Inside a motor's rear cover an optical encoder sits close behind a holding brake, and needs a support that also keeps the brake's heat and lining dust away from it, at about 105 °C, 12,000 a year. From the brake's back face, rearward, the support fastens to three M3 holes on a 31 mm radius, 120 degrees apart with one straight below the shaft. The encoder's spring tether takes two M3 screws at radius 24, on the 45 degree line, on seats 5.5 mm up, and loads them only with the drag of its small bearings. The brake is 70 mm across, the cover's drum about 74 inside, and a 16 mm shaft turns through the brake's 27 mm bore, with a circlip ending 1.5 mm inside it.

To stop heat and dust, the support is a closed shallow cup and not a set of posts. PPS with 40% glass conducts little heat and keeps its shape at 105 °C. Feet, skirt and bosses come out of one mould.

The floor is 1.6 mm thick and lifted 1 mm, so only three small feet stand on the hot brake's face. A skirt 2.5 mm deep, bored 70.2, centres the cup on the brake. Its 72.8 mm outside leaves about 0.6 mm to the drum.

Round the shaft the hole is 16.6, a gap of 0.3 mm. A collar there reaches 0.7 mm into the brake to lengthen the path for dust, and stops 0.8 mm short of the circlip.

Two bosses rise to 5.5 mm with 4 mm holes for threaded inserts, since M3 threads cut in the plastic would not stand repeated service.

CAD program (CadQuery, mm):

```python
"""Encoder bracket. A shallow cup that stands on three feet on the brake, and fills the cover's drum to a gap of about 0.6."""

import math
import cadquery as cq

CLEARANCE = {2.5: 2.9, 3: 3.4, 4: 4.5, 5: 5.5}
HUB_SEAT_D = 16
BRAKE_D = 70
BRAKE_SCREW_R = 31
SPACERS = 3
BRACKET_LIFT, BRACKET_T, BRACKET_D, BRACKET_SKIRT, BRACKET_PLAY = 1, 1.6, 72.8, 2.5, 0.2  # air gap, floor, and the skirt that centres it on the brake
BRACKET_BORE, BRACKET_COLLAR = HUB_SEAT_D + 0.6, 0.7  # gap seal round the shaft, and how far it reaches into the brake
BRACKET_M = 3
BRACKET_SEAT_D = 6.4
INSERT_D = 4
TETHER_SEAT = 5.5
TETHER_R = 24


def turned(point, degrees):
    c, s = math.cos(math.radians(degrees)), math.sin(math.radians(degrees))
    return point[0] * c - point[1] * s, point[0] * s + point[1] * c


def ring_of(point, count=4, start=0):
    return [turned(point, start + 360 / count * k) for k in range(count)]


SPACER_PLACES = ring_of((0, -BRAKE_SCREW_R), SPACERS)
TETHER_SCREWS = ring_of((TETHER_R, 0), 2, 45)

top, rim, seat, bore = BRACKET_LIFT + BRACKET_T, BRACKET_D / 2, (BRAKE_D + BRACKET_PLAY) / 2, BRACKET_BORE / 2

cup = (
    cq.Workplane("XZ")
    .polyline([
        (rim, -BRACKET_SKIRT),
        (rim - 0.1, top),
        (bore + 0.05, top),
        (bore, -BRACKET_COLLAR),
        (bore + BRACKET_T - 0.1, -BRACKET_COLLAR),
        (bore + BRACKET_T, BRACKET_LIFT),
        (seat - 0.03, BRACKET_LIFT),
        (seat, 0.3 - BRACKET_SKIRT),
        (seat + 0.3, -BRACKET_SKIRT),
    ])
    .close()
    .revolve(360, (0, 0, 0), (0, 1, 0))
)
# outer rim, then both corners under the floor
cup = cup.faces(">Z").edges(cq.selectors.RadiusNthSelector(-1)).fillet(1.5)
cup = cup.edges(
    cq.selectors.BoxSelector((-rim, -rim, BRACKET_LIFT - 0.1), (rim, rim, BRACKET_LIFT + 0.1), boundingbox=True)
).fillet(0.5)

feet = cq.Workplane("XY").pushPoints(SPACER_PLACES).circle(BRACKET_SEAT_D / 2 + BRACKET_T).extrude(BRACKET_T)
post = cq.Solid.makeCone(INSERT_D + 0.1, INSERT_D, TETHER_SEAT - top)
posts = cq.Workplane("XY", origin=(0, 0, top)).pushPoints(TETHER_SCREWS).eachpoint(lambda loc: post.moved(loc), True)

bracket = (
    cup.union(feet)
    .copyWorkplane(cq.Workplane("XY", origin=(0, 0, top)))
    .pushPoints(SPACER_PLACES)
    .cboreHole(CLEARANCE[BRACKET_M], BRACKET_SEAT_D, BRACKET_LIFT)
    .union(posts)
    .copyWorkplane(cq.Workplane("XY", origin=(0, 0, TETHER_SEAT)))
    .pushPoints(TETHER_SCREWS)
    .hole(INSERT_D)
)

result = bracket
```
